This is the lid over a drone's electronics: 200 a year, out in rain and sun, taken off for service.

Take z from its joint with the lower wall, y toward the tail and x from the middle. The wall is 166 wide, from y -126 to 114, with corner cuts of 30 at the nose and 18 at the tail; behind y 44 its 0.9 mm rim stands 2 mm up inside the joint, save from y 79 to 93.5. Ahead of y 44 a light band, 5 high, lies between wall and lid; it is glued to the lid, and its lip stands 4 mm up inside.

Eight M3 posts, 5.5 across flats, end at z 28: x ±29 at y -101 and -41, x ±38 at y 28 and 105. The middle four also take payloads. An 80 x 39 x 0.8 air grille sits at y -6.5, over a duct whose foam needs a face at z 33. Sockets lie under x ±60, y -9 and 39. A 12 mm button goes in the left side at y -52, z 17. M2.5 threads wait in both sides at y 83, z 4 and 22. The roots of two arms, at z 13, leave by the tail corners as necks 29.7 wide and 27 high, each in a 3 mm foam seal that is to be squeezed to 2. A 56.6 wide air outlet leaves by the tail, up to z 22.4.

Rain, sun and repeated removal suit a moulded ASA shell with 2 mm walls and half a degree of draft. The roof's underside is at z 34, so eight bosses reach 6 mm down to the posts, and tightening a screw doesn't bow the roof.

The four payload positions have seats for small O-rings, 4.9 across and 0.62 deep. Water that passes a screw head stops there. But round each seat the boss bears on its post by a ring only 0.3 wide, 5.6 mm² in all. An M3 screw at 0.5 N m pulls about 830 N, which would put 150 MPa on ASA that yields near 45. The other four bosses have no seat and bear on 15.4 mm², but there too 830 N would put 54 MPa. So all eight screws, a payload's too, get no more than 0.1 N m above their running torque: 170 N, which is 30 MPa round the seats and 11 MPa at the other four.

Round the grille the roof is 1 mm thicker. That gives the duct's foam its face at z 33, and leaves 1.7 under the grille's 1.3 mm recess. Two ribs, 2.5 deep, stiffen the roof fore and aft of the openings.

A rebate with 0.15 play takes the lower wall's rim. The notches for arms and air are open toward the joint, so the lid lifts straight off. Side holes are drilled in a jig.

The model, in FreeCAD:

```python
"""Hood. Its joint with the lower wall (the hull), the brief's z 0, lies at z = 385 here; +x is the left side."""

import FreeCAD as App
import Part
from FreeCAD import Vector
from math import cos, radians, sin, sqrt, tan

HALF_W, NOSE_Y, TAIL_Y, NOSE_CUT, TAIL_CUT = 83, -126, 114, 30, 18
SEAM_Z = 385
TOP_Z = 421
WALL, WALL_FILLET = 2, 0.5
DRAFT = 0.5
BAND_H, BAND_END_Y, BAND_POINT = 5, 44, 12
LIP_H, LIP_T, LIP_PLAY = 2, 0.9, 0.15  # the lower wall's rim reaches up inside the hood and the band, so that rain runs off over the seam
GRILLE_W = 80
GRILLE_L = 39
GRILLE_Y = -6.5
GRILLE_SINK = 1.3
PAD_X = 60
PADS_Y = (-9, 39)
PORT_W, PORT_L = 14, 22
HOOD_SCREWS = [(s * x, y) for x, y in ((29, -101), (38, 105)) for s in (-1, 1)]
TOP_HARDPOINTS = [(s * x, y) for x, y in ((29, -41), (38, 28)) for s in (-1, 1)]  # hood screws close them and draw the hood onto its seals, until a payload's screws do
REAR_SCREW_Y = 83
SHELL_SCREW_DZ = 9
BUTTON_Y = -52
BUTTON_Z = 402
BUTTON_D = 12
BUTTON_HOLE = BUTTON_D + 0.2
SEAL_D, SEAL_H = 4.9, 0.62  # seats for O-rings under the top hardpoints, whose rims bear on the posts
DECK_T = 3
MID_Z = 380
POST_H = 30
SHELF_Z = MID_Z + DECK_T
REAR_ROOT = (79.3, 109.6, 398)
REAR_SWEEP = 41.5
BARREL_D = 27
SPLIT_X = 7.7
REAR_FACE_X = -15
NECK_Y = 16.2
ROOT_SEAL_GAP = 2
PACK_HEAD_Y = 93.5
SINK_Z = 394
SINK_H = 12
SINK_FINS = 17
SINK_PITCH = 3.3
FIN_WALL = 1
DUCT_WALL = 1.2
CLEAR = {2: 2.4, 2.5: 2.9, 3: 3.4, 4: 4.5}
HEADS = {"ISO10642": {2: (4.48, 1.24), 2.5: (5.6, 1.55), 3: (6.72, 1.86), 4: (8.96, 2.48)}}
X = Vector(1, 0, 0)
Y = Vector(0, 1, 0)
Z = Vector(0, 0, 1)


def outline(*corners):
    """A closed outline through the corners; a third number rounds that corner."""
    points = [Vector(c[0], c[1], 0) for c in corners]
    bends = []
    for i, (x, y, *radius) in enumerate(corners):
        p = points[i]
        if radius and radius[0]:
            r = radius[0]
            back = (points[i - 1] - p).normalize()
            ahead = (points[(i + 1) % len(points)] - p).normalize()
            half = back.getAngle(ahead) / 2
            middle = p + (back + ahead).normalize() * (r / sin(half) - r)
            bends.append((p + back * (r / tan(half)), middle, p + ahead * (r / tan(half))))
        else:
            bends.append((p,))
    edges = []
    for i, bend in enumerate(bends):
        edges.append(Part.LineSegment(bends[i - 1][-1], bend[0]).toShape())
        if len(bend) == 3:
            edges.append(Part.Arc(*bend).toShape())
    return Part.Face(Part.Wire(edges))


def both_sides(*corners):
    """The outline whose +x half has these corners."""
    return outline(*corners, *[(-c[0], *c[1:]) for c in reversed(corners)])


def panel(x0, x1, y0, y1, radius=0):
    return outline((x0, y0, radius), (x1, y0, radius), (x1, y1, radius), (x0, y1, radius))


def raised(face, low, high, plane=App.Placement()):
    """Extrudes the face from low to high along the plane's normal."""
    solid = face.translated(Z * low).extrude(Z * (high - low))
    return solid.transformed(plane.toMatrix())


def rounds(spots, d, low, high):
    """Upright cylinders from low to high."""
    return [Part.makeCylinder(d / 2, high - low, Vector(x, y, low)) for x, y in spots]


def countersinks(spots, z, d):
    head, depth = HEADS["ISO10642"][d]
    return [Part.makeCone(d / 2, head / 2, depth, Vector(x, y, z - depth)) for x, y in spots]


def drilled(point, way, d):
    """A hole through the wall at the point, along the way."""
    return Part.makeCylinder(d / 2, 4 * WALL, point - way * (2 * WALL), way)


SIDE = App.Placement(Vector(), App.Rotation(Y, Z, X))  # sketch x is y, sketch y is z, the normal is +x
FRONT = App.Placement(Vector(), App.Rotation(X, 90))  # sketch x is x, sketch y is z, the normal is -y


def plan(inset):
    """The fuselage's outline, so far inside its widest."""
    w, nose, tail, less = HALF_W - inset, NOSE_Y + inset, TAIL_Y - inset, inset * (2 - sqrt(2))
    return both_sides((w - NOSE_CUT + less, nose), (w, nose + NOSE_CUT - less), (w, tail - TAIL_CUT + less), (w - TAIL_CUT + less, tail))


def tapered(inset, low, high, angle):
    """The fuselage's outline raised from low to high, its flat sides leaning inward."""
    top_inset = inset + (high - low) * tan(radians(angle))
    foot = [v.Point + Z * low for v in plan(inset).OuterWire.OrderedVertexes]
    head = [v.Point + Z * high for v in plan(top_inset).OuterWire.OrderedVertexes]
    sides = [[foot[i - 1], foot[i], head[i], head[i - 1]] for i in range(len(foot))]
    faces = [Part.Face(Part.makePolygon(c + c[:1])) for c in [foot[::-1], head] + sides]
    return Part.Solid(Part.Shell(faces))


def lean(z):
    return abs(z - SEAM_Z) * tan(radians(DRAFT))


def skin(z, inset=0):
    """The fuselage from the seam up to z, with its draft."""
    prism = tapered(inset, SEAM_Z, z, DRAFT)
    if inset:
        upright_and_ceiling = [e for e in prism.Edges if e.CenterOfMass.z > SEAM_Z + 1]
        prism = prism.makeFillet(WALL_FILLET, upright_and_ceiling)
    return prism


REAR_SCREWS_Z = (REAR_ROOT[2] - SHELL_SCREW_DZ, REAR_ROOT[2] + SHELL_SCREW_DZ)


def shell_screws():
    """The holes for the screws through the hood into the rear roots."""
    return [drilled(Vector(s * (HALF_W - lean(z)), REAR_SCREW_Y, z), X * s, CLEAR[2.5]) for s in (1, -1) for z in REAR_SCREWS_Z]


def root_notches():
    """Notches in the hood for the rear roots' seals, open toward the seam."""
    r, y = BARREL_D / 2 + ROOT_SEAL_GAP, NECK_Y + ROOT_SEAL_GAP
    c, s = cos(radians(REAR_SWEEP)), sin(radians(REAR_SWEEP))
    notches = []
    for side in (1, -1):
        origin, out = Vector(side * REAR_ROOT[0], REAR_ROOT[1], REAR_ROOT[2]), Vector(side * c, s, 0)
        root = App.Placement(origin, App.Rotation(Z.cross(out), Z, out))
        if side > 0:
            notch = outline((-y - 0.3, -r), (r + 0.3, -r), (r, r, 2), (-y, r, 2))
        else:
            notch = outline((-r - 0.3, -r), (y + 0.3, -r), (y, r, 2), (-r, r, 2))
        notches.append(raised(notch, REAR_FACE_X - 1, SPLIT_X, root))
    return notches


def rim_lip(play):
    """The lip on the lower wall's rim, grown by the play: the rebate that takes it."""
    foot, low, high = SEAM_Z - BAND_H - 0.5, SEAM_Z - BAND_H + LIP_H + play, SEAM_Z + LIP_H + play
    lip = tapered(WALL - LIP_T - play, foot, high, DRAFT + 0.1)
    profile = outline((NOSE_Y, foot), (TAIL_Y, foot), (TAIL_Y, high), (BAND_END_Y, high), (BAND_END_Y - BAND_POINT, low), (NOSE_Y, low))
    lip = lip.common(raised(profile, -HALF_W, HALF_W, SIDE))
    lip = lip.cut(raised(panel(-HALF_W, HALF_W, REAR_SCREW_Y - 4 + play, PACK_HEAD_Y), foot, high))  # it ends short of the hood's screws, where the root backs the seam
    return lip.cut(raised(plan(WALL + play), foot, high))


TUNNEL_X, TUNNEL_Z = (SINK_FINS - 1) * SINK_PITCH / 2 + FIN_WALL / 2 + 0.2, SINK_H + 0.2  # inside of the duct over the fins


def nozzle_notch():
    """For the cooling air's outlet, in the hood's tail."""
    half = TUNNEL_X + DUCT_WALL + 0.3
    top = (half, SINK_Z + TUNNEL_Z + DUCT_WALL + 0.3, 0.5)
    return raised(both_sides((half + 0.4, SEAM_Z), top), -TAIL_Y - 1, -TAIL_Y + 2 * WALL, FRONT)


def grille_window():
    return panel(-GRILLE_W / 2 + 2, GRILLE_W / 2 - 2, GRILLE_Y - GRILLE_L / 2 + 2, GRILLE_Y + GRILLE_L / 2 - 2, 1)


def grille_seat(grow=0.2):
    return panel(-GRILLE_W / 2 - grow, GRILLE_W / 2 + grow, GRILLE_Y - GRILLE_L / 2 - grow, GRILLE_Y + GRILLE_L / 2 + grow, 1 + grow)


def port_openings():
    return [panel(s * PAD_X - PORT_W / 2, s * PAD_X + PORT_W / 2, y - PORT_L / 2, y + PORT_L / 2, 3) for s in (1, -1) for y in PADS_Y]


def hood_moulding():
    under, post_top = TOP_Z - WALL, SHELF_Z + POST_H
    hood = skin(TOP_Z).cut(skin(under, WALL))
    added = [raised(grille_seat(1.8), under - 1, under)]
    for x, y in HOOD_SCREWS + TOP_HARDPOINTS:  # bosses that stand on the posts
        added.append(Part.makeCone(3.4, 3.6, under - post_top, Vector(x, y, post_top)))
    for y in (-70, 65):  # ribs
        rib = outline((y - 0.5, under - 2.5), (y + 0.5, under - 2.5), (y + 0.6, under), (y - 0.6, under))
        added.append(raised(rib, -HALF_W + 1.5, HALF_W - 1.5, SIDE))
    hood = hood.fuse(added).removeSplitter()
    hood = hood.cut(raised(grille_seat(), TOP_Z - GRILLE_SINK, TOP_Z))
    hood = hood.cut([raised(opening, under - 2, TOP_Z) for opening in (grille_window(), *port_openings())])
    hood = hood.cut(rounds(HOOD_SCREWS + TOP_HARDPOINTS, CLEAR[3], post_top, TOP_Z))
    hood = hood.cut(rounds(TOP_HARDPOINTS, SEAL_D, post_top, post_top + SEAL_H))
    hood = hood.cut(countersinks(HOOD_SCREWS + TOP_HARDPOINTS, TOP_Z, 3))
    hood = hood.cut(rim_lip(LIP_PLAY))
    hood = hood.cut(root_notches())
    return hood.cut(nozzle_notch())


hood = hood_moulding()
hood = hood.cut(shell_screws())
button = Vector(HALF_W - lean(BUTTON_Z), BUTTON_Y, BUTTON_Z)
hood = hood.cut(drilled(button, Vector(cos(radians(DRAFT)), 0, sin(radians(DRAFT))), BUTTON_HOLE))

result = hood.removeSplitter()
Part.show(result)
```
